- Carries a 2.8 kg touch display in front of a robot's sloping chest panel.
- Datum: the display's centre, on the panel's outer face; x across, y up the slope.
- The panel is 3 mm acrylic, 226 mm wide. Steel flanges behind it hold M5 nuts at x = ±102, y = ±45.
- The display is 448 x 276 mm and has a VESA 100 pattern: M4 threads on a 100 mm square. Its cables leave through a 36 mm hole in the middle of its back.
- The display's screws are driven from behind, through holes in the panel.
- Someone may lean on the display's side edge with 150 N.
- The bracket shouldn't be seen from the front. Ten a year.

The display must stand off the panel so that its screws can go in from behind. A hat section gives that from one sheet: two feet on the panel and a raised web under the display. I laser-cut and bend it in 2.5 mm DC01 steel, and powder-coat it black so that it disappears in the shadow.

The web is 160 mm wide and stands 27 mm off the panel. It has the four VESA holes and a 36 mm cable port. The feet reach to x = ±112, just inside the panel's edge, with 5.5 mm holes over the nuts. The bracket is 130 mm long, so the display hides it all round.

Leaning with 150 N at x = 224 loads the near foot with 150 x 326 / 204 = 240 N. At the display's screws, 52 mm further in, that bends the web to at most 240 x 52 / (121 x 2.5² / 6) = 99 MPa, still below the 140 MPa at which soft DC01 may yield.

The part in build123d (millimetres):

```python
"""Display bracket."""

from build123d import *

UP = (0, 0, 1)
DOWN = (0, 0, -1)
CLEAR = {3: 3.4, 4: 4.5, 5: 5.5, 6: 6.6, 8: 9.0}


def pair(x, y):
    return [(x, y), (-x, y)]


def four(x, y, about=(0, 0)):
    return [(about[0] + u, about[1] + v) for u, v in pair(x, -y) + pair(x, y)]


def level(points, z):
    return [(x, y, z) for x, y in points]


PANEL_W = 226
DISPLAY_S = 210
PANEL_SCREW_X = 102
SLOPE_SCREWS = four(PANEL_SCREW_X, 45, (0, DISPLAY_S))
VESA, DISPLAY_PORT = four(50, 50), 36  # VESA 100
BRACKET_T = 2.5
BRACKET_H = 27
BRACKET_W = 160
BRACKET_L = 130


def facing(point, way, across=None):
    """A place at point whose z looks along way."""
    return Plane(point, x_dir=across, z_dir=way).location


def holes(d, points, way, depth, mode=Mode.SUBTRACT):
    """Plain holes in a face that looks along way."""
    with Locations(*[facing(p, way) for p in points]):
        Cylinder(d / 2, depth, align=(Align.CENTER, Align.CENTER, Align.MAX), mode=mode)


def outline(corners):
    """A polygon through (x, y) or (x, y, corner radius)."""
    with BuildSketch() as sketch:
        Polygon(*[c[:2] for c in corners], align=None)
        for c in corners:
            if len(c) > 2:
                fillet(sketch.vertices().sort_by_distance((c[0], c[1], 0))[0], c[2])
    return sketch.sketch


def strip(line, t, r):
    """The section of a sheet t thick that lies left of line and is bent to an inside radius r."""
    points = [Vector(p) for p in line]
    ways = [(b - a).normalized() for a, b in zip(points, points[1:])]
    near, far = [], []
    for p, a, b in zip(points, ways[:1] + ways, ways + ways[-1:]):
        q, turn = p + Vector(-a.Y - b.Y, a.X + b.X) * (t / (1 + a.dot(b))), a.cross(b).Z
        near.append((p.X, p.Y) + ((r + t * (turn > 0),) if abs(turn) > 1e-6 else ()))
        far.append((q.X, q.Y) + ((r + t * (turn < 0),) if abs(turn) > 1e-6 else ()))
    return outline(near + far[::-1])


def bent(plane, line, t, r, width):
    with BuildSketch(plane) as section:
        add(strip(line, t, r))
    extrude(section.sketch, amount=width / 2, both=True)


x, z = BRACKET_W / 2 - BRACKET_T, BRACKET_H - BRACKET_T
with BuildPart() as part:
    bent(Plane.XZ, [(1 - PANEL_W / 2, 0), (-x, 0), (-x, z), (x, z), (x, 0), (PANEL_W / 2 - 1, 0)], BRACKET_T, BRACKET_T, BRACKET_L)
    holes(CLEAR[5], [(u, v - DISPLAY_S, 0) for u, v in SLOPE_SCREWS], DOWN, BRACKET_T)
    holes(CLEAR[4], level(VESA, BRACKET_H), UP, BRACKET_T)
    holes(DISPLAY_PORT, [(0, 0, BRACKET_H)], UP, BRACKET_T)

result = part.part
```
